A 16 kg battery lies on the floor of a robot's hull, held at the sides and back by a 12 mm high tray that is open to the front. Something must close that front, yet let the battery out for replacement.

- The battery is 229 mm wide, 138 mm from front to back and 208 mm high, and its front face is level with the tray's end.
- A clamp presses on the battery's top near its back and holds it down. It comes off before the battery is removed.
- The floor is 5 mm aluminium. It may be drilled and can be reached from underneath.
- For removal the battery slides 173 mm forward along the floor to a hatch, so nothing may be left standing in its way.
- Hold the battery against a 5 g jolt, about 785 N forward.
- The hull is damp at times.
- One per robot, 25 a year.

The clamp keeps the battery from tipping over the bar in a jolt. The battery only has to be blocked at its foot, so a low bar across the floor is enough. I make it 200 mm long, 20 mm deep and 12 mm high, from 5052 plate of the same height as the tray.

It is screwed from below through the floor, with two M6 threads 140 mm apart. Once the screws are out, the bar lifts away and the floor is flat. A 16 mm screw passes the 5 mm floor and fills 11 of the bar's 12 mm, so it holds well and doesn't stick out on top. In a 5 g jolt each screw takes about 390 N in shear, which is little for M6.

The bar is laser-cut with 4 mm corner radii, tapped and powder coated.

The model, in FreeCAD:

```python
"""Battery stop. Screwed from below; without it the front battery slides level to the nose hatch"""

import FreeCAD as App
import Part
from FreeCAD import Vector

BATTERY_STOP, BATTERY_STOP_PITCH = (200, 20), 140
TRAY_T = 12

length, width = BATTERY_STOP
stop = Part.makeBox(length, width, TRAY_T, Vector(-length / 2, -width / 2, 0))
upright = [e for e in stop.Edges if abs(e.Length - TRAY_T) < 1e-6]
stop = stop.makeFillet(4, upright)

holes = [
    Part.makeCylinder(6 / 2, TRAY_T + 2, Vector(x, 0, -1))
    for x in (BATTERY_STOP_PITCH / 2, -BATTERY_STOP_PITCH / 2)
]

result = stop.cut(holes)
Part.show(result)
```
